A gear on a robot's main motor shaft is held by one screw in the shaft's end. The gear's bore is too wide for the screw's head, and this part bridges it.
- Gear: flat end face with a 26 mm bore, chamfered to 27, and a 10 mm keyway running out through it. The shaft's end lies 3 mm inside.
- Screw: M8 × 20 button head, Ø14 and 4.4 high, pulling up to 15 kN; at least 10 mm of it must reach the shaft's thread.
- A fixed housing lies 15 mm beyond the gear's face.
- Turns at 3,000 rpm in oil, reversing.
- 300 a year.

Thickness decides this one. The screw pushes at a mean radius of 5.6 mm and the gear supports at 15 mm. Across a diameter that bends the disc with 15,000 / π × 9.4 = 45 N m. At 6 mm thick the stress is about 290 MPa, which C45 carries. At 4 mm it would be 660 MPa and the disc would dish, letting the screw go slack.

The outside is 34 mm, so the rim lands on the gear's face from 27 to 33 mm, all round except over the keyway. The hole is 8.5 mm, close to the screw, so the disc stays centred at speed.

With 6 mm of disc and 3 mm of gap, 11 mm of the screw is left in the shaft. Disc and head stand 10.4 mm high, which leaves 4.6 mm to the housing. It is turned from bar and drilled, with the outer edges chamfered 0.5.

The part in build123d (millimetres):

```python
"""Pinion washer."""

from collections import namedtuple
from build123d import *

PINION_WASHER = (8.5, 34, 6)  # spans the wide bore of pinion 1


def outline(points):
    """A face through (x, y) or (x, y, corner radius)."""
    with BuildSketch() as sketch:
        turn = sum(a[0] * b[1] - b[0] * a[1] for a, b in zip(points, [*points[1:], points[0]]))
        Polygon(*[p[:2] for p in (points if turn > 0 else points[::-1])], align=None)
        for x, y, radius in (p for p in points if len(p) > 2):
            fillet(sketch.vertices().sort_by_distance((x, y, 0))[0], radius)
    return sketch.sketch


def turned(points, place=Location(), mode=Mode.ADD):
    """Revolves (radius, height) about the z of a place."""
    revolve(place * Rot(90, 0, 0) * outline(points), Axis(place), mode=mode)


def stepped(steps, start=0, edge=0.5, inside=False):
    """The flank of a turned piece from (diameter, where it ends), with a chamfer on each outside corner."""
    points, way = [], -1 if inside else 1
    for k, (d, end) in enumerate(steps):
        r = d / 2
        before = k == 0 or way * (d - steps[k - 1][0]) > 3 * edge
        after = k == len(steps) - 1 or way * (d - steps[k + 1][0]) > 3 * edge
        points += [(r - way * edge, start), (r, start + edge)] if before and r else [(r, start)]
        points += [(r, end - edge), (r - way * edge, end)] if after and r else [(r, end)]
        start = end
    return points


Section = namedtuple("Section", "outside inside")


def revolved(profile):
    turned(profile.outside + profile.inside[::-1])


PINION_WASHER_SECTION = Section(stepped([PINION_WASHER[1:]]), [(PINION_WASHER[0] / 2, z) for z in (0, PINION_WASHER[2])])
profile = PINION_WASHER_SECTION

with BuildPart() as piece:
    revolved(profile)

result = piece.part
```
